Design the central body of a tiny model servo, 300,000 a year. Millimetres: x from the lead end, y from the centreline, z from the underside.

- Covers meet it at z 4.0 and 10.2, outline 16 × 8.2, their walls 0.6.
- 1.0 screws pass at (15, −3.1) and (1, 3.1). At (15, 3.1) and (1, −3.1) the top cover has 0.9 holes, the bottom cover 0.78 pegs, 1.6 high.
- Motor 6.0 × 8: x 12.2, front face z 9.0, pinion hub 2.4.
- Gear pin 0.8: x 8.3, foot z 8.6, side load 7 N shared with the top cover. Its 6.68 wheel starts at z 9.95.
- Potentiometer 6 × 6, its two lead-end corners rounded to 2.8: x 4.0, top face z 9.0, bush 1.5 × 1.6, two 1.2 hooks at y ±3 catching at z 10.25. The gear above starts at z 10.75 and passes down any push.
- Board 8.0 × 6.7, its two lead-end corners cut off by 2.0 each way: z 4.0 to 4.6, from x 0.8.
- Three 0.7 wires to grip on a sill at z 0.7, in a 2.5 slot flaring inward 15° a side.

Everything hangs on one deck, so I put it between z 9.0 and 10.2 and leave the body open below it. It is injection moulded in nylon, which fills the 0.65 walls.

The 6.68 wheel dips below the upper seam. It gets a well of 3.47 radius, 0.13 clear of the teeth, with 0.7 of deck left under it.

Eight ribs, each crushed by 0.045, hold the motor without a tight full bore. A 3.0 hole lets its pinion through. The potentiometer's bush presses into a 1.46 bore and its hooks pass two windows. A boss rises to z 10.75, just above the bush, so a push from the gears lands on the case and not on the sensor.

The pin presses into a blind 0.78 hole, 1.35 deep, with a boss beneath. Four ribs seat the board. A dovetailed tongue reaches down to z 1.25, which squeezes the wires from 0.7 to 0.55. Two 0.84 pegs locate the top cover.

The part in FreeCAD (millimetres):

```python
"""Middle case."""

import math
import FreeCAD as App
import Part
from FreeCAD import Vector

LENGTH, WIDTH = 16.0, 8.2
LOW_SEAM = 4.0
HIGH_SEAM = 10.2
CORNER_R = 0.5
ROOT_R = 0.15
INSIDE_R = 0.2
WALL = 0.6
MIDDLE_WALL = 0.65
DRAFT = 0.5
LEAD_IN = 0.12  # at the mouths of bores and the ends of pegs
OUTPUT_X, PIN_X = 4.0, 8.3
INSET = 1.0
SCREWS = [(LENGTH - INSET, INSET - WIDTH / 2), (INSET, WIDTH / 2 - INSET)]
PEGS = [(x, -y) for x, y in SCREWS]
SCREW_CLEAR = 1.1
PEG_D = 0.84
PEG_HOLE = 0.9
PEG_H = 1.6
POST_R = 1.0
RIM_H, RIM_PLAY, RIM_INSIDE = 0.35, 0.1, 5.0
SLOT_W, SLOT_FLARE, SILL, GRIP_GAP, TONGUE_PLAY = 2.5, 15, 0.7, 0.55, 0.05
MOTOR_PINION, FIRST_WHEEL = (0.15, 9, 0.4, 1.72, 1.17), (0.15, 43, -0.4, 6.68, 6.12)
MOTOR_X = PIN_X + FIRST_WHEEL[0] * (FIRST_WHEEL[1] + MOTOR_PINION[1]) / 2
FIRST_FACE = 0.5
WHEEL_GAP = 0.3
FIRST_Z = 9.95  # the wheels' undersides
SECOND_Z = FIRST_Z + FIRST_FACE + WHEEL_GAP
PIN_D = 0.8
PIN_Z = 8.6
PIN_PRESS = 0.02
PIN_BOSS_D = 1.9
SHAFT_BOSS_D, BOSS_CUT, WELL_R, WELL_Z = 2.6, 0.45, 3.47, 9.7  # the first wheel runs in a well of the deck
MOTOR_D = 6.0
MOTOR_Z = 9.0
MOTOR_EASE = 0.08
PINION_PASS = 3.0
RIBS, RIB_D, RIB_L, RIB_CRUSH = 8, 0.6, 3.0, 0.045
POT_W = 6.0
POT_Z = 9.0
BUSH_D = 1.5
BUSH_PRESS = 0.04
HOOK_W = 1.2
HOOK_T = 0.3
HOOK_ROOM = 0.4
HOOK_PLAY = 0.05
BOARD_X = 0.8
BOARD_L = 8.0
BOARD_W = 6.7
BOARD_T = 0.6
BOARD_Z = LOW_SEAM
BOARD_NOTCH_W = 3.5
LEDGES = (3.0, 7.6)
LEDGE_T = 0.4
LEDGE_W = 0.3


def wire(plan, z, inset=0.0):
    """A closed outline of arcs and the tangent lines between them.

    Each arc is (x, y, radius, from, to), counterclockwise round the plan; the
    angles are those of the outward normal, and hollow arcs have a negative radius.
    """
    def point(arc, angle):
        x, y, r = arc[:3]
        a = math.radians(angle)
        return Vector(x + (r - inset) * math.cos(a), y + (r - inset) * math.sin(a), z)

    edges = []
    for arc, following in zip(plan, plan[1:] + plan[:1]):
        x, y, r, a, b = arc
        if r < 0:
            a, b = b + 180, a + 180
        edges.append(Part.makeCircle(abs(r - inset), Vector(x, y, z), Vector(0, 0, 1), a, b))
        start, end = point(arc, arc[4]), point(following, following[3])
        if start.distanceToPoint(end) > 1e-6:
            edges.append(Part.LineSegment(start, end).toShape())
    return Part.Wire(edges)


def prism(plan, z, height):
    return Part.Face(wire(plan, z)).extrude(Vector(0, 0, height))


def drafted(plan, start, end, angle=DRAFT):
    """A prism from one height to another that narrows on its way."""
    inset = abs(end - start) * math.tan(math.radians(angle))
    return Part.makeLoft([wire(plan, start), wire(plan, end, inset)], True, True)


def block(x, length, width, z, height):
    """A box from x and z on, centred across the case."""
    return Part.makeBox(length, width, height, Vector(x, -width / 2, z))


def cylinder(x, y, z, diameter, height):
    return Part.makeCylinder(diameter / 2, height, Vector(x, y, z))


def case_outline():
    x, y = LENGTH - CORNER_R, WIDTH / 2 - CORNER_R
    return [(x, -y, CORNER_R, -90, 0), (x, y, CORNER_R, 0, 90),
            (CORNER_R, y, CORNER_R, 90, 180), (CORNER_R, -y, CORNER_R, 180, 270)]


def room_outline(wall, post):
    """The inside of a case piece, between its four corner posts: first the right half, then the left."""
    x, y = LENGTH - INSET, WIDTH / 2 - INSET
    near_x, near_y = x - post - INSIDE_R, y - post - INSIDE_R
    wall_x, wall_y = LENGTH - wall - INSIDE_R, WIDTH / 2 - wall - INSIDE_R
    right = [
        (near_x, -wall_y, INSIDE_R, -90, 0),
        (x, -y, -post, 0, -90),
        (wall_x, -near_y, INSIDE_R, -90, 0),
        (wall_x, near_y, INSIDE_R, 0, 90),
        (x, y, -post, 90, 0),
        (near_x, wall_y, INSIDE_R, 0, 90),
    ]
    left = [(LENGTH - cx, -cy, r, a + 180, b + 180) for cx, cy, r, a, b in right]
    return right + left


def lead_slot(depth=BOARD_X, play=0.0):
    """The dovetail through the bottom cover's end wall, from the lower seam down to the sill; it widens inward. Less its play, it shapes the tongue."""
    flare = math.radians(SLOT_FLARE)
    plans = []
    for z in (LOW_SEAM, SILL):
        inset = (LOW_SEAM - z) * math.tan(math.radians(DRAFT))
        side = [(x, SLOT_W / 2 - play - inset / math.cos(flare) + x * math.tan(flare))
                for x in (depth - inset, inset - WALL)]
        points = [Vector(x, y, z) for x, y in side] + [Vector(x, -y, z) for x, y in side[::-1]]
        plans.append(Part.makePolygon(points + points[:1]))
    return Part.makeLoft(plans, True, True)


def ledges(z, height):
    """Four strips along the side walls that reach in over the board's edges."""
    strips = []
    for x in LEDGES:
        strip = block(x - LEDGE_T / 2, LEDGE_T, WIDTH, z, height)
        strips.append(strip.cut(block(x - LEDGE_T / 2, LEDGE_T, BOARD_W - 2 * LEDGE_W, z, height)))
    return strips


def wheel_well(z, height):
    """The first wheel's well in the deck; it opens the boss round the potentiometer's bush on that side."""
    well = cylinder(PIN_X, 0, z, 2 * WELL_R, height)
    return well.fuse(block(OUTPUT_X + BOSS_CUT, WELL_R, SHAFT_BOSS_D, z, height)).removeSplitter()


def mouth(x, y, z, diameter, way):
    """Lead-in of a bore that runs up (1) or down (-1) from the given place."""
    wide, narrow = diameter / 2 + LEAD_IN, diameter / 2 - LEAD_IN
    return Part.makeCone(wide, narrow, 2 * LEAD_IN, Vector(x, y, z), Vector(0, 0, way))


outline, room, rim_plan = case_outline(), room_outline(MIDDLE_WALL, POST_R), room_outline(WALL + RIM_PLAY, POST_R + RIM_PLAY)
tongue = drafted(outline, HIGH_SEAM, SILL + GRIP_GAP).common(lead_slot(MIDDLE_WALL, TONGUE_PLAY))

# the room for potentiometer and board
motor_wall = MOTOR_D / 2 + MOTOR_EASE + WALL
root_x = MOTOR_X - MOTOR_D / 3 - ROOT_R
root_y = math.sqrt((motor_wall + ROOT_R) ** 2 - (MOTOR_X - root_x) ** 2)
side_y = WIDTH / 2 - MIDDLE_WALL - ROOT_R
turn = math.degrees(math.atan2(root_y, MOTOR_X - root_x))
bay_plan = [
    (root_x, -side_y, ROOT_R, -90, 0),
    (root_x, -root_y, ROOT_R, 0, turn),
    (MOTOR_X, 0, -motor_wall, turn, -turn),
    (root_x, root_y, ROOT_R, -turn, 0),
    (root_x, side_y, ROOT_R, 0, 90),
] + room[6:]
bay = drafted(bay_plan, LOW_SEAM, POT_Z)
# the board's seat: four ribs, and a notch in the wall round the motor
bay = bay.cut(ledges(BOARD_Z + BOARD_T, POT_Z - BOARD_Z))
bay = bay.fuse(block(BOARD_X + BOARD_L - MOTOR_D / 4, MOTOR_D / 2, BOARD_NOTCH_W, BOARD_Z, BOARD_T))
# boss under the gear pin
bay = bay.cut(cylinder(PIN_X, 0, PIN_Z - WALL, PIN_BOSS_D, POT_Z - PIN_Z + WALL))
# windows for the potentiometer's hooks
window_l = HOOK_W + 4 * HOOK_PLAY
windows = block(OUTPUT_X - window_l / 2, window_l, POT_W + 2 * HOOK_PLAY, POT_Z, HIGH_SEAM - POT_Z)
windows = windows.cut(block(OUTPUT_X - window_l / 2, window_l, POT_W - 2 * (HOOK_T + HOOK_ROOM + HOOK_PLAY),
                            POT_Z, HIGH_SEAM - POT_Z))
bay = bay.fuse(windows).removeSplitter()

case = drafted(outline, HIGH_SEAM, LOW_SEAM).fuse(tongue)
# rim inside the top cover, broken where the hooks and the first wheel pass
rim_slot = [(MOTOR_X, 0, RIM_INSIDE / 2, -90, 90), (OUTPUT_X, 0, RIM_INSIDE / 2, 90, 270)]
rim = prism(rim_plan, HIGH_SEAM, RIM_H).cut(prism(rim_slot, HIGH_SEAM, RIM_H))
rim = rim.cut(block(OUTPUT_X - HOOK_W, PIN_X + RIM_INSIDE / 2 - OUTPUT_X + HOOK_W, WIDTH, HIGH_SEAM, RIM_H))
case = case.fuse(rim)
for x, y in PEGS:
    peg = cylinder(x, y, HIGH_SEAM, PEG_D, PEG_H - LEAD_IN)
    tip = Part.makeCone(PEG_D / 2, PEG_D / 2 - LEAD_IN, LEAD_IN, Vector(x, y, HIGH_SEAM + PEG_H - LEAD_IN))
    case = case.fuse(peg.fuse(tip))
# this boss rises past the top of the potentiometer's bush, and takes any push from the gear above
case = case.fuse(cylinder(OUTPUT_X, 0, HIGH_SEAM, SHAFT_BOSS_D, SECOND_Z - HIGH_SEAM)).removeSplitter()
# the first wheel's well, and the boss of the gear pin
case = case.cut(wheel_well(WELL_Z, SECOND_Z - WELL_Z))
case = case.fuse(cylinder(PIN_X, 0, WELL_Z, PIN_BOSS_D, FIRST_Z - WELL_Z)).removeSplitter()
case = case.cut(bay)
# motor bore, with crush ribs under its seat
r = MOTOR_D / 2
case = case.cut(Part.makeCone(r + 1.5 * MOTOR_EASE, r + MOTOR_EASE, MOTOR_Z - LOW_SEAM, Vector(MOTOR_X, 0, LOW_SEAM)))
case = case.cut(cylinder(MOTOR_X, 0, MOTOR_Z, PINION_PASS, HIGH_SEAM - MOTOR_Z))
rib_x = MOTOR_X + r - RIB_CRUSH + RIB_D / 2
rib = cylinder(rib_x, 0, MOTOR_Z - RIB_L, RIB_D, RIB_L)
rib = rib.fuse(Part.makeCone(LEAD_IN, RIB_D / 2, RIB_D, Vector(rib_x, 0, MOTOR_Z - RIB_L - RIB_D)))
case = case.fuse([rib.rotated(Vector(MOTOR_X, 0, 0), Vector(0, 0, 1), (i + 0.5) * 360 / RIBS) for i in range(RIBS)])
case = case.removeSplitter()

case = case.cut(cylinder(OUTPUT_X, 0, POT_Z, BUSH_D - BUSH_PRESS, SECOND_Z - POT_Z))
case = case.cut(mouth(OUTPUT_X, 0, POT_Z, BUSH_D - BUSH_PRESS, 1))
case = case.cut(cylinder(PIN_X, 0, PIN_Z, PIN_D - PIN_PRESS, FIRST_Z - PIN_Z))
case = case.cut(mouth(PIN_X, 0, FIRST_Z, PIN_D - PIN_PRESS, -1))
for x, y in SCREWS:
    case = case.cut(cylinder(x, y, LOW_SEAM, SCREW_CLEAR, HIGH_SEAM - LOW_SEAM))
for x, y in PEGS:
    case = case.cut(cylinder(x, y, LOW_SEAM, PEG_HOLE, POT_Z - LOW_SEAM))
    case = case.cut(mouth(x, y, LOW_SEAM, PEG_HOLE, 1))

result = case.removeSplitter()
Part.show(result)
```
